A steel cover strip rises inside a moving carriage, and this part lays it back into its bed at the carriage's end. Datums: the end plate's inner face and the strip's upper face.

- The strip is 20 mm wide. It lies flat for 4 mm from the end plate, then curves upward at 57.8 mm radius for 29 mm, and then curves the other way.
- The bed is 20.6 mm wide; its edges stand 1 mm above the strip.
- The roof is 20 mm above the strip. The cheeks at the sides are 21 mm apart.
- A 5 mm cross pin is available, 25 mm in and 14 mm up.
- Overhung loads make the carriage sink by up to 0.26 mm. The strip must not be pinched.
- Grit lies on the strip. Speed is up to 500 mm/s, dry. 400 a year.

It rubs dry on steel, so it is acetal. The whole shape is one outline, milled from the side.

The sole copies the strip: 3.9 mm flat, then a 57.8 mm radius. At 32 mm long it follows nearly all of the upward curve and ends before the strip bends the other way. It is 20 mm wide, as the strip is, so it enters the bed with 0.3 mm to spare on each side.

The height is 19.5 mm, which leaves 0.5 mm under the roof. An open fork, 6 mm wide, slides over the 5 mm pin and also gives 0.5 mm up and down. The carriage can therefore sink by 0.26 mm without pressing on the strip. If the slider rises by its full play, the strip still lies below the edges of its bed.

The end plate behind keeps the fork on its pin, so no screw is needed. The heel's lower edge stays square to push grit ahead of it; the upper corners and the fork's edges are rounded by 1 mm.

The model, in build123d:

```python
"""Strip slider."""

import math
from build123d import *

ROOM = 0.5  # play, each way, where the tolerances of several extrusions add up
CARRIAGE_L = 214
PLATE_T = 10
BODY_L = CARRIAGE_L - 2 * PLATE_T
CHANNEL_TOP = 59
RAIL_W = 80
BED_DEEP = 1.2
PIN_D = 5
PIN_X = 72
PIN_Z = 53
STRIP_W = 20
STRIP_T = 0.2
STRIP_Z = RAIL_W / 2 - BED_DEEP
WAVE_R, WAVE_ANGLE, WAVE_CREST = 58, 30, 35  # the wave that travels with the carriage
WAVE_RUN = 2 * WAVE_R * math.sin(math.radians(WAVE_ANGLE))
SLIDER_L, SLIDER_PLAY, SLIDER_LIFT, SLIDER_R = 32, 0.1, 0.5, 1  # lift: its play under the channel's roof, which sinks under an overhung load
FORK_W = PIN_D + 2 * SLIDER_LIFT


def sharp_corners(sketch):
    """The vertices at which a sketch's outline has a kink."""
    ends = [(tuple(edge.position_at(t)), edge.tangent_at(t)) for edge in sketch.edges() for t in (0, 1)]

    def kinked(at):
        first, second = [way for point, way in ends if math.dist(point, at) < 1e-4]
        return abs(first.dot(second)) < 0.99

    return [vertex for vertex in sketch.vertices() if kinked(tuple(vertex))]


def slider_section():
    """Along to the right, from the face that meets the end plate; height above the strip."""
    flat = BODY_L / 2 - SLIDER_PLAY - WAVE_CREST - WAVE_RUN
    high = CHANNEL_TOP - SLIDER_LIFT - STRIP_Z - STRIP_T
    sole = WAVE_R - STRIP_T
    with BuildSketch() as section:
        with Locations((flat, sole)):
            Circle(sole)
        Rectangle(flat, high, align=Align.MIN)
        Rectangle(SLIDER_L, high, align=Align.MIN, mode=Mode.INTERSECT)
        pin = (BODY_L / 2 - SLIDER_PLAY - PIN_X - ROOM, PIN_Z - STRIP_Z - STRIP_T)
        SlotCenterPoint((SLIDER_L, pin[1]), pin, FORK_W, mode=Mode.SUBTRACT)
        fillet([v for v in sharp_corners(section) if v.Y > SLIDER_R], SLIDER_R)  # the heel stays square, and pushes grit along the strip
    return section.sketch


with BuildPart() as slider:
    with BuildSketch(Plane.XZ):
        add(slider_section())
    extrude(amount=STRIP_W / 2, both=True)

result = slider.part
```
